- Needed: 100,000 a year, for a toy robot used indoors by children from three years.
- It closes the head from behind and shares the load when the toy is lifted by its head.
- Datum: neck centre at x 0, y 0; z 0 on top of the torso's neck plate; +y points backward. Millimetres.
- The face shell meets it on the plane y −1. Inside that shell, two round bosses, 4.4 across, end at y −7 on x 0, at z 9.7 and 36.7. Their 1.8 holes take 2.3 × 8 tapping screws with 4.4 heads.
- The neck plate is 1.2 thick, with an opening 15.4 wide and 15.2 deep that the torso shells close round the neck.
- Four 0.7 leads pass down inside the neck.
- The screws must be driven from behind, out of sight from the front.

The face shell's bosses end 6 mm ahead of the seam, so this half has to reach them. Two tubes, 7.1 mm across at their tips, stand out past the seam to y −7.8. A 0.8 mm deep socket in each takes the boss and lines the halves up before a screw goes in. The heads sit on 1.6 mm floors at the bottom of 4.8 mm wells that open at the back of the head.

It is an ABS moulding with 1.2 mm walls, pulled backward off the seam, so tubes, wells and neck need no slides. The half neck reaches y 7.5, and its flange goes 2 mm further, under the torso's plate. The hollow neck leaves a passage 12.6 mm wide for the leads. A 1.9 mm crest runs over the crown; from z 42.7 up it is hollowed from inside to a 1.5 mm wall, so it doesn't sink. Carried on down to z 35.7, round the upper well, the crest would be solid: 3.1 mm thick on a 1.2 mm shell, which would leave sink marks. So on this half it starts at z 41.5, just above that well, with a 1.2 mm wall under the hollow.

The part in CadQuery (millimetres):

```python
"""Helmet back. x and y are the brief's; the top of the neck plate, the brief's z 0, is at z 215.3 here."""

import math
import cadquery as cq

WALL = 1.2  # under the raised panels
DRAFT = math.tan(math.radians(1.6))  # outer faces
RIB_DRAFT = math.tan(math.radians(0.7))  # ribs, bosses and bores
CLEAR_R, BOSS_R, WELL_R, TUBE_R, WELL_FLOOR = 1.25, 2.2, 2.4, 3.55, 1.6
HELMET_SEAM = -1
# z, half width, back, fullness
HELMET = [(216, 9, 10, 2), (218, 13, 14, 2), (222, 17.5, 18, 1.9), (229, 21.8, 21.5, 1.9), (238, 23.4, 23, 1.9),
          (246, 22.9, 22.3, 2), (254, 19.7, 18.8, 2), (260, 14.2, 13.3, 2), (263.6, 7.8, 7, 2), (265, 2.6, 2, 2)]
CREST = [(-5.7, 256.8), (5.7, 256.8), (6, 272), (-6, 272)]  # it starts above the upper well, a wall's thickness below its hollow
CREST_HOLLOW = [(-4.4, 258), (4.4, 258), (4.8, 272), (-4.8, 272)]
EAR = [(20.3, 231), (28, 226), (28, 252), (18.3, 249), (20.3, 241)]
EAR_SIDE = [(-8.8, 226), (5.7, 226), (10.8, 252), (-13.9, 252)]  # y, z: the ear panels end in blunt faces, front and back
NECK_HALF, NECK_FLANGE_Z = 7.5, 212.5
HELMET_SCREWS = [(0, 252), (0, 225)]


def turned(profile, at):
    """A body of revolution along y from (radius, height) points, closed to its axis."""
    ring = [(0, profile[0][1]), *profile, (0, profile[-1][1])]
    return cq.Workplane("XY", origin=at).polyline(ring).close().revolve(360, (0, 0), (0, 1))


def contour(points, inset):
    """A polygon, moved in by inset."""
    pairs = list(zip(points, points[1:] + points[:1]))
    hand = math.copysign(1, sum(a[0] * b[1] - a[1] * b[0] for a, b in pairs))
    ways = [(cq.Vector(*b) - cq.Vector(*a)).normalized() for a, b in pairs]
    corners = []
    for k, p in enumerate(points):
        u, v = ways[k - 1], ways[k]
        nu, nv = cq.Vector(-u.y, u.x) * hand, cq.Vector(-v.y, v.x) * hand
        tip = cq.Vector(*p) + (nu + nv) * (inset / (1 + nu.dot(nv)))
        corners.append((tip.x, tip.y))
    return corners


def plate(points, start, end):
    """An x, z outline carried along y between two levels of (y, inset)."""
    return (
        cq.Workplane("XZ", origin=(0, start[0], 0))
        .polyline(contour(points, start[1]))
        .close()
        .workplane(offset=start[0] - end[0])
        .polyline(contour(points, end[1]))
        .close()
        .loft(ruled=True)
    )


def oblong(a, b):
    return [(a[0], b[0]), (a[1], b[0]), (a[1], b[1]), (a[0], b[1])]


def drafted(points, tip, root):
    """A rib, or the steel of a pocket: the outline at its tip, growing toward its root."""
    return plate(points, (tip, 0), (root, -abs(root - tip) * RIB_DRAFT))


def stencil(points, reach=42):
    """The outline of a raised panel, carried out from the seam with draft."""
    seam = HELMET_SEAM - 1
    return plate(points, (seam, -0.2), (seam + reach, reach * RIB_DRAFT - 0.2))


def flipped(points):
    return [(-a, b) for a, b in points]


def lengths(rows):
    return [math.hypot(b[0] - a[0], max(abs(v - u) for u, v in zip(a[1:3], b[1:3]))) for a, b in zip(rows, rows[1:])]


def running(steps):
    """The distance run at the start and after each step."""
    run = [0]
    for step in steps:
        run.append(run[-1] + step)
    return run


def span(run, s):
    """The index of the step that s falls in."""
    return min(sum(r <= s for r in run), len(run) - 1) - 1


def faired(rows, count=160):
    """Many rows on smooth curves that pass through the given ones and never overshoot them."""
    steps = lengths(rows)
    rates = [[(v - u) / h for u, v in zip(a, b)] for a, b, h in zip(rows, rows[1:], steps)]
    slopes = [rates[0], *([2 * p * q / (p + q) if p * q > 0 else 0 for p, q in zip(a, b)] for a, b in zip(rates, rates[1:])), rates[-1]]
    run, out = running(steps), []
    for i in range(count):
        s = run[-1] * i / (count - 1)
        k = span(run, s)
        t, h = (s - run[k]) / steps[k], steps[k]
        out.append([(1 + 2 * t) * (1 - t) ** 2 * a + t * (1 - t) ** 2 * h * p + t * t * (3 - 2 * t) * b + t * t * (t - 1) * h * q
                    for a, b, p, q in zip(rows[k], rows[k + 1], slopes[k], slopes[k + 1])])
    return out


def spread(points, run, count):
    """Points at even steps of run."""
    out = []
    for i in range(count):
        s = run[-1] * i / (count - 1)
        k = span(run, s)
        t = (s - run[k]) / (run[k + 1] - run[k])
        out.append([u + (v - u) * t for u, v in zip(points[k], points[k + 1])])
    return out


def arch(z, half, base, crown, fullness, slope):
    """Half a section: rising from base to crown, with sides that lean in by slope."""
    rise = crown - base
    lean, fine = min(slope * abs(rise), 0.5 * half), []
    for k in range(121):
        c, s = math.cos(k * math.pi / 120), abs(math.sin(k * math.pi / 120))
        r = (abs(c) ** fullness + s**fullness) ** (-1 / fullness)
        fine.append(((half - lean * r * s) * r * c, base + rise * r * s))
    run = running(math.dist(a, b) for a, b in zip(fine, fine[1:]))
    points = [cq.Vector(x, y, z) for x, y in spread(fine, run, 13)]
    ways = [cq.Vector(-lean, way * rise, 0).normalized() * (run[-1] / 12) for way in (1, -1)]
    curve = cq.Edge.makeSpline(points, tangents=ways, parameters=list(range(13)), scale=False)
    return cq.Wire.assembleEdges([curve, cq.Edge.makeLine(points[-1], points[0])])


def helmet_hull(depth):
    """The back of a smooth body through the helmet's rows, taken this depth under its skin; its ends have draft."""
    rows = faired(HELMET)
    ends = (rows[0][0] + depth + 0.3 * (depth < 0), rows[-1][0] - depth - 0.3 * (depth < 0))
    stretch = (ends[1] - ends[0] + 0.3) / (rows[-1][0] - rows[0][0])
    pick, fine = min if depth >= 0 else max, []
    for row in rows:
        along = ends[0] - 0.15 + (row[0] - rows[0][0]) * stretch
        near = [(r, math.copysign(math.sqrt(depth**2 - (r[0] - along) ** 2), depth)) for r in rows if abs(r[0] - along) < abs(depth)] or [(row, 0)]
        fine.append([along, *(pick(r[i] - d for r, d in near) for i in (1, 2)), row[3]])
    run = running(lengths(fine))
    rows, wires = spread(fine, run, min(max(round(run[-1] / 4), 7), 22)), []
    for k, (z, half, back, fullness) in enumerate(rows):
        a, b = rows[max(k - 1, 0)], rows[min(k + 1, len(rows) - 1)]
        steep = min(math.hypot(1, abs(b[1] - a[1]) / (b[0] - a[0])), 4)
        wires.append(arch(z, half, HELMET_SEAM - 0.9, back, fullness, DRAFT * steep))
    reach = 60
    gable = [(HELMET_SEAM, ends[0]), (HELMET_SEAM, ends[1]),
             (HELMET_SEAM + reach, ends[1] - reach * DRAFT), (HELMET_SEAM + reach, ends[0] + reach * DRAFT)]
    trim = cq.Workplane("YZ").polyline(gable).close().extrude(300, both=True)
    return cq.Workplane(obj=cq.Solid.makeLoft(wires)).intersect(trim)


def tube(at, length=40):
    x, y, z = at
    return turned([(TUBE_R, 0), (TUBE_R + length * RIB_DRAFT, length)], (x, y - 0.8, z))


def socket(at):
    return turned([(BOSS_R + 0.4, -0.81), (BOSS_R + 0.1, -0.5), (BOSS_R + 0.08, 0)], at)


def well(at, length=42):
    return turned([(CLEAR_R, -0.3), (CLEAR_R, WELL_FLOOR), (WELL_R, WELL_FLOOR), (WELL_R + length * RIB_DRAFT, length)], at)


helmet_joints = [(x, HELMET_SEAM - 6, z) for x, z in HELMET_SCREWS]

# the skin and its raised panels
shell = helmet_hull(0).union(helmet_hull(-1.9).intersect(stencil(CREST)))
ear_hull = helmet_hull(-0.9).intersect(cq.Workplane("YZ").polyline(EAR_SIDE).close().extrude(30, both=True))
for outline in (EAR, flipped(EAR)):
    shell = shell.union(ear_hull.intersect(stencil(outline)))

# the square neck and the flange that the torso traps
shell = shell.union(
    drafted(oblong((-NECK_HALF, NECK_HALF), (NECK_FLANGE_Z + 0.4, HELMET[0][0] + 1)), NECK_HALF, HELMET_SEAM)
).union(
    drafted(oblong((-NECK_HALF - 2, NECK_HALF + 2), (NECK_FLANGE_Z, NECK_FLANGE_Z + 1.2)), NECK_HALF + 2, HELMET_SEAM)
)

# the room that is left between the screw tubes
room = helmet_hull(WALL)
for at in helmet_joints:
    room = room.cut(tube(at))
shell = shell.cut(room).cut(helmet_hull(-0.4).intersect(stencil(CREST_HOLLOW)))

# what of the tubes stands out past the seam
for x, y, z in helmet_joints:
    length = HELMET_SEAM - y + 0.8
    shell = shell.union(tube((x, y, z), length))
for at in helmet_joints:
    shell = shell.cut(socket(at))

# the way of the eyes' wires, down the neck
shell = shell.cut(
    drafted(oblong((WALL - NECK_HALF, NECK_HALF - WALL), (NECK_FLANGE_Z - 2, HELMET[0][0] + 3)), NECK_HALF - WALL, HELMET_SEAM - 1)
)
for at in helmet_joints:
    shell = shell.cut(well(at))

result = shell
```
